Background: the vertical shaft of a 250 W scrubber motor carries the rotor and drives a small sun gear below. All heights are from one datum, the floor.

- Sun gear: bore 11, from 97.5 to 121.5, driven by a 4 x 4 x 16 mm key centred at 109 and kept from below by an E-clip of size 8.
- Ball bearings 15 x 35 x 11: from 125 to 136 and from 282 to 293.
- Centrifugal governor: push-on, bore 20, from 143 to 165.
- Rotor core: bore 22, from 168 to 233.
- Fan: push-on, bore 20, from 261 to 278.
- Nothing below 93, where the gearbox carrier turns.
- Torque 1.7 N m running, 3.4 N m at starting; 1,400 rpm.
- The rotor runs with 0.3 mm of air gap.
- 1,500 a year.

Every part has to slide on from one end and stop at the right height, so the diameters step up from both ends to one collar. The collar is 25 mm across, from 165 to 168, and is left at bar size. The governor stops under it and the rotor on top of it.

The rotor's 22 mm seat runs on to 261, where its end is the shoulder for the fan. Further steps at 136 and 282 locate the bearings, and one at 121.5 locates the sun.

C45 bright bar is strong enough unhardened. At the keyway the smallest core is 8.5 mm, and 3.4 N m gives about 28 MPa in torsion. The clip groove lies below the sun and carries no torque.

The shaft is turned from both ends, the keyway is milled, and the seats are ground. Centres in both ends give grinding a common axis, which the 0.3 mm air gap needs. The foot ends at 94.5, clear of the carrier.

The model, in CadQuery:

```python
"""Motor shaft."""

from math import radians, tan
import cadquery as cq

JOURNAL_D = 15
MOTOR_BEARING_W = 11
LOWER_Z = 125
UPPER_Z = 282
STACK_Z = 168
SUN_BORE, FAN_BORE, ROTOR_BORE, SHAFT_BAR, CENTRE_DEPTH = 11, 20, 22, 25, 2.5
FAN_Z = 261
GEAR_Z = 97.5
SUN_L = 24
SUN_KEY_W = 4
SUN_KEY_L = 16
SUN_KEY_Z = 109
SUN_KEY_DEPTH = 2.5
SUN_CLIP_D, SUN_CLIP_W = 8, 1.05  # E-clip DIN 6799 8

SUN_SEAT_R, MOTOR_JOURNAL_R, FAN_SEAT_R, ROTOR_SEAT_R = SUN_BORE / 2 - 0.005, JOURNAL_D / 2 + 0.005, FAN_BORE / 2 + 0.04, ROTOR_BORE / 2 + 0.02
SHAFT_FOOT, SHAFT_TOP, SUN_TOP, LOWER_TOP, GOVERNOR_TOP = GEAR_Z - 3, UPPER_Z + MOTOR_BEARING_W, GEAR_Z + SUN_L, LOWER_Z + MOTOR_BEARING_W, STACK_Z - 3
SHAFT_BELOW = [(SUN_SEAT_R - 0.5, SHAFT_FOOT), (SUN_SEAT_R, SHAFT_FOOT + 0.5), (SUN_SEAT_R, SUN_TOP), (MOTOR_JOURNAL_R - 0.4, SUN_TOP), (MOTOR_JOURNAL_R, SUN_TOP + 1), (MOTOR_JOURNAL_R, LOWER_TOP),
               (FAN_SEAT_R - 0.4, LOWER_TOP), (FAN_SEAT_R, LOWER_TOP + 1), (FAN_SEAT_R, GOVERNOR_TOP), (SHAFT_BAR / 2, GOVERNOR_TOP)]
SHAFT_ABOVE = [(SHAFT_BAR / 2, STACK_Z), (ROTOR_SEAT_R, STACK_Z), (ROTOR_SEAT_R, FAN_Z - 1), (ROTOR_SEAT_R - 0.3, FAN_Z), (FAN_SEAT_R, FAN_Z), (FAN_SEAT_R, UPPER_Z - 1), (FAN_SEAT_R - 0.4, UPPER_Z),
               (MOTOR_JOURNAL_R, UPPER_Z), (MOTOR_JOURNAL_R, SHAFT_TOP - 1), (MOTOR_JOURNAL_R - 0.4, SHAFT_TOP)]

# Seats for sun, bearing, governor, rotor, fan and bearing, each against a shoulder
centre = CENTRE_DEPTH * tan(radians(30))
shaft = (
    cq.Workplane("XZ")
    .polyline([(0, SHAFT_FOOT + CENTRE_DEPTH), (centre, SHAFT_FOOT), *SHAFT_BELOW, *SHAFT_ABOVE, (centre, SHAFT_TOP), (0, SHAFT_TOP - CENTRE_DEPTH)])
    .close()
    .revolve(360, (0, 0, 0), (0, 1, 0))
)
clip_groove = (
    cq.Workplane("XY", origin=(0, 0, GEAR_Z - SUN_CLIP_W))
    .circle(SHAFT_BAR / 2)
    .circle(SUN_CLIP_D / 2)
    .extrude(SUN_CLIP_W)
)
keyway = (
    cq.Workplane("YZ", origin=(SUN_BORE / 2 - SUN_KEY_DEPTH, 0, SUN_KEY_Z))
    .slot2D(SUN_KEY_L, SUN_KEY_W, 90)
    .extrude(SUN_KEY_W)
)

result = shaft.cut(clip_groove).cut(keyway)
```
